- Joins a plastic impeller, 60 mm across, to the shaft of its motor in a small suction fan.
- Motor shaft: steel, 3 mm, knurled. From its tip, 9.8 mm stand free up to the motor's boss.
- Impeller: glass-filled nylon. Its hub closes round this part and is 8.3 mm across outside, as the air enters there.
- Speed 22,000 rpm one way, torque 0.03 N m at peak.
- The joint must neither creep loose when warm nor let the impeller run out of true. It isn't taken apart again.
- 50,000 a year.

Nylon pressed straight onto the shaft would creep and let go, so a metal sleeve takes the press fit. Free-cutting brass turns quickly and yields a little over the shaft's knurl.

The bore is 2.95 mm, 0.05 under the shaft, with a 0.3 mm chamfer at the end where the shaft enters. It is drilled and reamed in the same chucking as the outside is turned, so that both run true to each other. A drill alone can cut 0.05 mm over size, which would use up the whole press fit.

The outside is 5.5 mm, which leaves 1.4 mm of nylon within the hub's 8.3. It is knurled, and the impeller is moulded over it. At a radius of 2.75 mm the peak torque is only 11 N round the surface. The length of 7.5 mm is two and a half shaft diameters, which keeps the impeller square, and it still leaves more than 2 mm to the motor's boss.

The part in FreeCAD (millimetres):

```python
"""Impeller bush. Knurled outside, and pressed onto the motor's knurled shaft."""

import FreeCAD as App
import Part
from FreeCAD import Vector

BUSH_D = 5.5
BUSH_L = 7.5
BUSH_BORE = 2.95


def turned(points):
    """A section of (radius, height) points, revolved about z."""
    corners = [Vector(r, 0, z) for r, z in points]
    section = Part.Face(Part.makePolygon(corners + corners[:1]))
    return section.revolve(Vector(0, 0, 0), Vector(0, 0, 1), 360)


BREAK = 0.3

r = BUSH_BORE / 2
result = turned([(r, 0), (BUSH_D / 2, 0), (BUSH_D / 2, BUSH_L), (r + BREAK, BUSH_L), (r, BUSH_L - BREAK)])
Part.show(result)
```
